A servo motor for 3000 rpm needs a shaft that carries its magnets and drives a pulley with 26 N m at peak, under 700 N of belt pull 27 mm ahead of the mounting face and 250 N along the axis. Counted rearward from that face, the pulley's 22.225 mm bore takes the 54 mm in front, with a 3/16 inch key 35 mm long and an M8 end screw; a 25 mm bore bearing 17 mm wide sits at 5 mm and must be held both ways, a sliding 20 mm bore bearing 14 mm wide sits at 154 mm, and a resolver rotor of 17 mm bore, 26 mm long, starts at 182 mm under an M15 × 1 nut 8.6 mm high. Between the bearings, from 70.5 mm, lie 50 mm of arc magnets with an inner radius of 29.5 mm, which need steel behind them; 2,000 shafts are made a year.

The magnets need a thick steel core, so I turn shaft and core in one from C45 bar. That wastes some steel but saves a pressed joint that would have to carry 26 N m and run true.

The core is 59 mm across, with a 62 mm lip at each end that places the magnets lengthwise; 0.2 mm is left for their tolerance. The shaft beside it is 32 mm in front and 26 mm behind, with 2 mm fillets.

Both journals are ground, 0.01 mm over the bearing bores. The front bearing lies between the 32 mm shoulder and a circlip groove. A 19.8 mm shoulder stops the resolver.

For torque, the weakest place is the keyseat over the M8 thread. A 17 mm circle still fits under its floor, and with the thread taken out it sees 28 MPa of shear at peak, low for C45. The belt bends the shaft back and forth at every turn, and for that the circlip groove is the weakest: 700 N on a lever of 32 mm gives 17 MPa in its 23.9 mm, and its sharp corners raise this up to five times, to 84 MPa. C45 bears about 200 MPa of such bending. The keyseat is closed at both ends, so the key cannot creep out. Centres in both ends serve for grinding.

The model, in OpenSCAD:

```openscad
// Shaft.

$fn = 96;
eps = 0.01;

BELL_LENGTH = 68;
FRAME_LENGTH = 55;
FRAME_AT = BELL_LENGTH;
HOUSING_AT = FRAME_AT + FRAME_LENGTH;
LEAD_IN = 0.5;
SHEET = 0.5;
SHEETS = 100;
STACK = SHEET * SHEETS;
STACK_INSET = (FRAME_LENGTH - STACK) / 2;
STACK_AT = FRAME_AT + STACK_INSET;
STACK_END = STACK_AT + STACK;
SHAFT_D = 22.225;  // NEMA 143TC: 7/8 inch shaft with a 3/16 inch key
SHAFT_OUT = 54;
KEY = 4.76;
KEY_LENGTH = 35;
KEY_FROM_END = 5;
KEYSEAT_WIDTH = KEY - 0.02;  // the key is pressed in; the floor counts from the axis
KEYSEAT_FLOOR = 8.5;
END_THREAD_DEPTH = 19;
CENTRE_DEPTH = 4.5;  // 60 degree centres, to their points
END_CENTRE_DEPTH = 8.3;
JOURNAL_FIT = 0.01;  // k5
FRONT_SHOULDER_D = 32;
REAR_SHOULDER_D = 26;
TAIL_D = 19.8;
SHOULDER_ROUND = 2;
CORE_D = 59;
CORE_LIP_D = 62;
CORE_LIP = 1.5;
MAGNET_PLAY = 0.2;
ROTOR_D = 68;
NUT_THREAD = 15;
NUT_RELIEF_D = 13.5;
NUT_RELIEF = 2;
NUT_THREAD_LENGTH = 10;
FRONT_BEARING = [25, 62, 17, 36.6, 11.5];  // 6305
FRONT_BEARING_AT = 5;
REAR_BEARING = [20, 47, 14, 28.6, 7.9];  // 6204
REAR_BEARING_AT = 154;
REAR_SEAT_LENGTH = 23;
REAR_SEAT_AT = 152;
SHAFT_CLIP = [23.9, 1.2, 1.3];  // DIN 471
COLLAR_SEAT_DEPTH = 3;
HUB_AT = REAR_SEAT_AT - HOUSING_AT;
RECESS_AT = HUB_AT + REAR_SEAT_LENGTH + COLLAR_SEAT_DEPTH;
RETAINER_AT = HOUSING_AT + RECESS_AT;
RETAINER_THICK = 12;
RESOLVER_LENGTH = 26;
RESOLVER_BORE = 17;
RESOLVER_PILOT = 8;
RESOLVER_AT = RETAINER_AT + RETAINER_THICK - RESOLVER_PILOT;
RESOLVER_END = RESOLVER_AT + RESOLVER_LENGTH;
DRILL_POINT = tan(20) / 2;  // of a 140 degree drill, by its diameter
M8_SHAFT = [8, 1.25, 6.8, END_THREAD_DEPTH, 24];

FRONT_JOURNAL = FRONT_BEARING[0] + JOURNAL_FIT;
REAR_JOURNAL = REAR_BEARING[0] + JOURNAL_FIT;
FRONT_BEARING_END = FRONT_BEARING_AT + FRONT_BEARING[2];
REAR_BEARING_END = REAR_BEARING_AT + REAR_BEARING[2];
MAGNET_SEAT = [STACK_AT, STACK_END + MAGNET_PLAY];
CORE_AT = MAGNET_SEAT[0] - CORE_LIP;
CORE_END = MAGNET_SEAT[1] + CORE_LIP;
RELIEF_AT = RESOLVER_END - 1;
SHAFT_END = RELIEF_AT + NUT_RELIEF + NUT_THREAD_LENGTH;
RESOLVER_SEAT = RESOLVER_BORE - 0.02;
KEY_AT = -SHAFT_OUT + KEY_FROM_END + KEY_LENGTH / 2;

// [diameter, z], each from its shaft end to the core
SHAFT_FRONT = [
    [SHAFT_D - 2, -SHAFT_OUT], [SHAFT_D, 1 - SHAFT_OUT], [SHAFT_D, 0],
    [FRONT_JOURNAL - 2 * LEAD_IN, 0], [FRONT_JOURNAL, LEAD_IN],
    [FRONT_JOURNAL, FRONT_BEARING_END], [FRONT_SHOULDER_D, FRONT_BEARING_END]
];
SHAFT_REAR = [
    [NUT_THREAD - 1.4, SHAFT_END], [NUT_THREAD, SHAFT_END - 0.7], [NUT_THREAD, RELIEF_AT],
    [RESOLVER_SEAT, RELIEF_AT - LEAD_IN], [RESOLVER_SEAT, RESOLVER_AT],
    [TAIL_D, RESOLVER_AT], [TAIL_D, REAR_BEARING_END + 1],
    [REAR_JOURNAL, REAR_BEARING_END], [REAR_JOURNAL, REAR_BEARING_AT],
    [REAR_SHOULDER_D, REAR_BEARING_AT]
];

function arc(x, y, r, from, to, steps = 24) =
    [for (i = [0:steps]) let (a = from + (to - from) * i / steps) [x + r * cos(a), y + r * sin(a)]];

outline = concat(
    [[0, -SHAFT_OUT]],
    [for (p = SHAFT_FRONT) [p[0] / 2, p[1]]],
    arc(FRONT_SHOULDER_D / 2 + SHOULDER_ROUND, CORE_AT - SHOULDER_ROUND, SHOULDER_ROUND, 180, 90),
    [[CORE_LIP_D / 2, CORE_AT], [CORE_LIP_D / 2, CORE_END]],
    arc(REAR_SHOULDER_D / 2 + SHOULDER_ROUND, CORE_END + SHOULDER_ROUND, SHOULDER_ROUND, 270, 180),
    [for (i = [len(SHAFT_REAR) - 1:-1:0]) [SHAFT_REAR[i][0] / 2, SHAFT_REAR[i][1]]],
    [[0, SHAFT_END]]
);

// What a drill and a tap take out, down from z = 0.
module tapped(hole) {
    thread = hole[0];
    drill = hole[2];
    thread_depth = hole[3];
    drill_depth = hole[4];
    rotate_extrude()
        polygon([
            [0, eps], [thread / 2, eps], [thread / 2, -thread_depth],
            [drill / 2, -thread_depth], [drill / 2, -drill_depth],
            [0, -drill_depth - drill * DRILL_POINT]
        ]);
}

module groove(diameter, start, end, beyond) {
    rotate_extrude()
        translate([diameter / 2, start])
            square([(beyond - diameter) / 2, end - start]);
}

// A 60 degree centre, down from z = 0 to its point.
module centre(depth) {
    translate([0, 0, -depth])
        cylinder(h = depth + eps, r1 = 0, r2 = (depth + eps) * tan(30));
}

module keyseat() {
    translate([0, KEYSEAT_FLOOR, KEY_AT])
        rotate([-90, 0, 0])
            linear_extrude(KEY)
                hull()
                    for (side = [-1, 1])
                        translate([0, side * (KEY_LENGTH - KEYSEAT_WIDTH) / 2])
                            circle(d = KEYSEAT_WIDTH);
}

module shaft() {
    difference() {
        rotate_extrude() polygon(outline);
        groove(CORE_D, MAGNET_SEAT[0], MAGNET_SEAT[1], ROTOR_D);
        groove(SHAFT_CLIP[0], FRONT_BEARING_AT - SHAFT_CLIP[2], FRONT_BEARING_AT, FRONT_SHOULDER_D);
        groove(NUT_RELIEF_D, RELIEF_AT, RELIEF_AT + NUT_RELIEF, TAIL_D);
        keyseat();
        translate([0, 0, -SHAFT_OUT])
            mirror([0, 0, 1]) {
                tapped(M8_SHAFT);
                centre(END_CENTRE_DEPTH);
            }
        translate([0, 0, SHAFT_END]) centre(CENTRE_DEPTH);
    }
}

shaft();
```
